- Front bumper of a 4.3 kg floor robot running at 0.3 m/s; it moves 4 mm back and 2 sideways. 300,000 a year.
- Datum: floor under the drive axle's middle; x right, y forward, z up.
- Behind it: tray of radius 173, at most x ±169, z 65 to 67.5; deck top z 95; rear shell from y -12.
- Chassis's front wall, also behind it: radius 166, up to z 65; open 10 × 10 round each spring, 34 × 17 behind the front lens, and from x 45 to 67 either side, z 21 to 29, at the switches.
- Retaining strip below: face z 15.7, six 2.9 screws on radius 177 about (0, 2), at 14, 42 and 68° either side.
- Springs: x ±36, z 40, from y 145 to 176.3, bore 5.2.
- Switch levers: x 60.1 and -49.9, z 22 to 25; free at y 152.3, pressed at 150.7.
- Scanner at (0, 124), beam z 75: keep z 69 to 79 open to 110° either side; at most 3° may be hidden in any one place.
- Windows: front lens 47.8 × 14.3, z 44.5, flange seat y 175.5; side lens 35.8 × 19.8, bearing 75.5° right about (0, 2), z 43.5.
- Stay below z 115 and within radius 200.

The shell takes daily knocks, so it is PC-ABS, injection moulded with 2.5 mm walls. A radius of 182 about (0, 2) leaves nearly 8 mm to the tray at the front, and almost 4 at full travel. The sides are flattened to x ±179. The rim's underside lies at z 96.5, so it passes 1.5 above the deck.

The scanner's slot runs from z 67 to 81 and ends at y 27, which gives about 118° of view to each side. Two posts tie the upper rim to the lower shell. They are about 1.5 mm wide, but the scanner, 80 away, sees them aslant through the wall's depth, so each hides about 2.5°. They are also the weakest place, and need a drop test.

Tapered pins, 18 long, stand inside the springs and keep them from buckling. Ribs reach back toward the switch levers, with tips 6 wide to allow for sideways play. Six bosses take the strip's screws. The openings need outer slides, and the inside one that draws backward.

CAD program (build123d, mm):

```python
"""Bumper."""

from functools import cache
from math import cos, radians, sin, tan
from build123d import *

WALL = 2.5
DRAFT = 0.6
LEAD_IN = 0.4
BOSS_D = 6.2
PILOT_D = 2.3
SIDES = (1, -1)  # right, left
TOP = 101
BUMPER_Y, BUMPER_R, BUMPER_Z = 2, 182, 15.7
CREASE_R, CREASE_Z, CREST_R, LIP_R, LIP_Z = 181, 84, 170, 167, 96.5
BUMPER_FLAT_X, BUMPER_FLAT_LEAN = 179, 2.5
BUMPER_END_Y, BUMPER_END_Z, BUMPER_RISE_Y = -3, 24, 33
SLOT_Z, SLOT_H, SLOT_END, SLOT_POST = 74, 14, 82, 21
FRONT_EYE_Z, FRONT_EYE, FRONT_RECESS, FRONT_EYE_Y = 44.5, (48, 14.5), (62, 26.5), 175.5
SIDE_EYE_Z, SIDE_EYE, SIDE_EYE_BEARING = 43.5, (36, 20), 75.5
BUMPER_TRAVEL, BUMPER_SHIFT = 4, 2  # backward, and to each side
BUMPER_BOSS_Z = 27
BUMPER_SPRING_X, BUMPER_SPRING_Z, BUMPER_SPRING_Y, BUMPER_SPRING_PIN = 36, 40, (145, 176.3), (4.8, 18)
BUMPER_SWITCH = (55, 144.5)
FLOOR = 20.7
BELLY_TOP = 13.2
BELLY = BELLY_TOP - WALL
TRAY_R = 173
SWITCH_TIP = 5.1
SWITCH_PRESSED = 6.15


def polar(r, angle, about=(0, 0)):
    return about[0] + r * cos(radians(angle)), about[1] + r * sin(radians(angle))


def bearing(r, angle, y=0):
    """A place at an angle from straight ahead, positive to the right."""
    return polar(r, 90 - angle, (0, y))


def both(*places):
    return [(s * x, y) for x, y in places for s in SIDES]


def shifted(places, by):
    return [(x + by[0], y + by[1]) for x, y in places]


STRIP_SCREWS = both(*[bearing(177, a, BUMPER_Y) for a in (14, 42, 68)])
CUT, KEEP = Mode.SUBTRACT, Mode.INTERSECT
ACROSS = Plane.YZ  # sketch (y, z), depth along +x
FROM_REAR = Plane.XZ  # sketch (x, z), depth along -y


def facing(angle, y=0):
    """An upright sketch plane whose depth runs outward at that bearing."""
    return Plane((0, y, 0), x_dir=(*bearing(1, angle - 90), 0), z_dir=(*bearing(1, angle), 0))


def rect(x0, x1, y0, y1, r=0):
    with BuildSketch() as s:
        with Locations(((x0 + x1) / 2, (y0 + y1) / 2)):
            RectangleRounded(abs(x1 - x0), abs(y1 - y0), r) if r else Rectangle(abs(x1 - x0), abs(y1 - y0))
    return s.sketch


def panes(size, *places, r=0, grow=0):
    w, h = size[0] + 2 * grow, size[1] + 2 * grow
    with BuildSketch() as s:
        with Locations(*places or [(0, 0)]):
            RectangleRounded(w, h, r + grow) if r else Rectangle(w, h)
    return s.sketch


def discs(d, *places):
    with BuildSketch() as s:
        with Locations(*places or [(0, 0)]):
            Circle(d / 2)
    return s.sketch


def polygon(*corners):
    turn = sum(a[0] * b[1] - a[1] * b[0] for a, b in zip(corners, corners[1:] + corners[:1]))
    with BuildSketch() as s:
        Polygon(*corners[::1 if turn > 0 else -1], align=None)
    return s.sketch


def prism(sketch, start, end, draft=DRAFT, on=Plane.XY):
    """The sketch, drawn at depth start and extruded to end; it narrows by the draft on the way, and widens if that is negative."""
    solids = []
    for face in sketch.faces():
        solid = Solid.extrude(face.moved(Pos(0, 0, start)), (0, 0, end - start))
        if draft:
            walls = [f for f in solid.faces() if abs(f.normal_at().Z) < 0.5]
            solid = solid.draft(walls, Plane((0, 0, start), z_dir=(0, 0, end - start)), draft)
        solids.append(solid.moved(on.location))
    return Part(solids)


def lathe(*corners):
    """(r, z) corners revolved about z."""
    return Solid.revolve(polygon(*corners).face().rotate(Axis.X, 90), 360, Axis.Z)


def pad(sketch, start, end, draft=DRAFT, on=Plane.XY):
    add(prism(sketch, start, end, draft, on))


def pocket(sketch, start, end, draft=DRAFT, on=Plane.XY):
    add(prism(sketch, start, end, draft, on), mode=CUT)


def trim(sketch, start, end, draft=0, on=Plane.XY):
    add(prism(sketch, start, end, draft, on), mode=KEEP)


def bores(d, places, mouth, floor, on=Plane.XY, lead=LEAD_IN):
    """Straight holes with a lead-in at the mouth."""
    way = 1 if floor > mouth else -1
    pin = lathe((0, mouth), (d / 2 + lead, mouth), (d / 2, mouth + way * lead), (d / 2, floor), (0, floor))
    add([pin.moved(on.location * Pos(*at)) for at in places], mode=CUT)


def bosses(places, root, top, deep=8.5, d=BOSS_D, pilot=PILOT_D, on=Plane.XY):
    """Screw bosses, widening from the top to the root, with their pilot holes."""
    pad(discs(d, *places), top, root, -DRAFT, on)
    bores(pilot, places, top, top - deep * (1 if top > root else -1), on, 0.3)


@cache
def bumper_skin(inset=0):
    """The bumper as a solid half drum with its two flats, or the room inside it."""
    low = BUMPER_R + (BUMPER_R - CREASE_R) * (BUMPER_Z - BELLY) / (CREASE_Z - BUMPER_Z)
    crease, crest = (CREASE_R - inset, CREASE_Z - 0.25 * inset), (CREST_R + 0.1 * inset, TOP - (TOP - LIP_Z) * inset / WALL)
    flat = lambda z: BUMPER_FLAT_X - inset - (z - BUMPER_Z) * tan(radians(BUMPER_FLAT_LEAN))
    with BuildPart() as drum:
        with BuildSketch(Plane((0, BUMPER_Y, 0), x_dir=(0, -1, 0), z_dir=(-1, 0, 0))):
            with BuildLine():
                Polyline(crest, (0, crest[1] + inset), (0, BELLY), (low - inset, BELLY), crease)
                SagittaArc(crease, crest, -0.7)
            make_face()
        revolve(axis=Axis((0, BUMPER_Y, 0), (0, 0, 1)))
        trim(polygon((-flat(0), 0), (flat(0), 0), (flat(110), 110), (-flat(110), 110)), 10, -200, DRAFT * inset / WALL, FROM_REAR)
    return drum.part


def slot_cutter():
    """The lidar's slot, flaring outward, with its round ends and its two posts."""
    flare = lambda r: SLOT_H / 2 + (r - CREASE_R) * tan(radians(1.5))
    band = lathe(*[(r, SLOT_Z + s * flare(r)) for r, s in ((170, -1), (190, -1), (190, 1), (170, 1))]).moved(Pos(0, BUMPER_Y))
    end_y = bearing(CREASE_R, SLOT_END, BUMPER_Y)[1]
    with BuildPart() as slot:
        pad(rect(-168, 168, end_y, 200), 0, TOP, 0)
        for s in SIDES:
            pad(rect(end_y, 120, SLOT_Z - SLOT_H / 2 - 0.2, SLOT_Z + SLOT_H / 2 + 0.2, 4), s * 165, s * 195, -DRAFT, ACROSS)
            x, y = bearing(CREASE_R, s * SLOT_POST, BUMPER_Y)
            pocket(polygon((x - 1, y - 12), (x + 1, y - 12), (x + 0.5, y + 12), (x - 0.5, y + 12)), 0, TOP, 0)
        add(band, mode=KEEP)
    return slot.part


def side_eye_cutter():
    """The side window's opening; its rear edge runs square across the robot."""
    flare, (wide, high) = tan(radians(91 - SIDE_EYE_BEARING)), SIDE_EYE
    frames = [rect(-wide / 2 - flare * out, wide / 2, SIDE_EYE_Z - high / 2 - out / 50, SIDE_EYE_Z + high / 2 + out / 50, 6).wire().moved(Pos(0, 0, CREASE_R - 5.5 + out)) for out in (-2, 10)]
    return Solid.make_loft(frames, ruled=True).moved(facing(SIDE_EYE_BEARING, BUMPER_Y).location)


def front_recess(wall=0):
    """The bevelled hollow round the front window."""
    return prism(panes(FRONT_RECESS, (0, FRONT_EYE_Z), r=7.5, grow=1.3 * wall), FRONT_EYE_Y + 8.5, FRONT_EYE_Y + 2 - wall, 36, facing(0))


def front_eye(grow=0):
    return panes(FRONT_EYE, (0, FRONT_EYE_Z), r=4, grow=grow)


def bumper_rise():
    return prism(polygon((BUMPER_RISE_Y, BUMPER_Z), (BUMPER_END_Y - 1, BUMPER_END_Z), (BUMPER_END_Y - 1, 0), (200, 0), (200, BUMPER_Z)), -200, 200, 0, ACROSS)


def bumper_tips():
    """The room inside the bumper's two upper tips, which opens toward the rear."""
    return [bumper_skin(WALL).moved(Pos(s * 0.3, -8)) & prism(rect(s * 150, s * 200, -20, 10), CREASE_Z + 2, TOP, 0) for s in SIDES]


finger_y = BUMPER_SWITCH[1] + SWITCH_PRESSED + BUMPER_TRAVEL
fingers = [(s * BUMPER_SWITCH[0] + SWITCH_TIP, finger_y) for s in SIDES]
springs = both((BUMPER_SPRING_X, BUMPER_SPRING_Z))
with BuildPart() as bumper:
    add(bumper_skin())
    add([bumper_skin(WALL), *bumper_tips()], mode=CUT)
    pocket(discs(2 * LIP_R, (0, BUMPER_Y)), TOP, LIP_Z - 2, 2)
    trim(rect(-200, 200, BUMPER_END_Y - 0.5, 200), 0, TOP + 1, DRAFT)
    add(bumper_rise(), mode=CUT)
    inner = [front_recess(2), prism(discs(7.4, *springs), BUMPER_SPRING_Y[1], 185, 0, facing(0)),
             prism(panes((2, 30), *shifted(fingers, (0, 15))) + panes((2 * BUMPER_SHIFT + 2, 2), *shifted(fingers, (0, 1))), BUMPER_BOSS_Z, FLOOR + 1)]  # fingers on the switches
    shade = lathe(*[(r, SLOT_Z + SLOT_H / 2 + up) for r, up in ((TRAY_R, 1), (190, 0.3), (190, 2.8), (TRAY_R, 2.1))]).moved(Pos(0, BUMPER_Y))  # over the slot
    add([part & bumper_skin(WALL / 2) for part in (*inner, shade & prism(rect(-200, 200, 60, 200), 0, TOP))])
    pad(discs(BUMPER_SPRING_PIN[0], *springs), BUMPER_SPRING_Y[1], BUMPER_SPRING_Y[1] - BUMPER_SPRING_PIN[1], 1.5, facing(0))  # they keep the springs from buckling
    bosses(STRIP_SCREWS, BUMPER_BOSS_Z, BUMPER_Z, 9)
    add([front_recess(), prism(front_eye(), FRONT_EYE_Y - 1, 190, 0, facing(0)), side_eye_cutter(), slot_cutter()], mode=CUT)

result = bumper.part
```
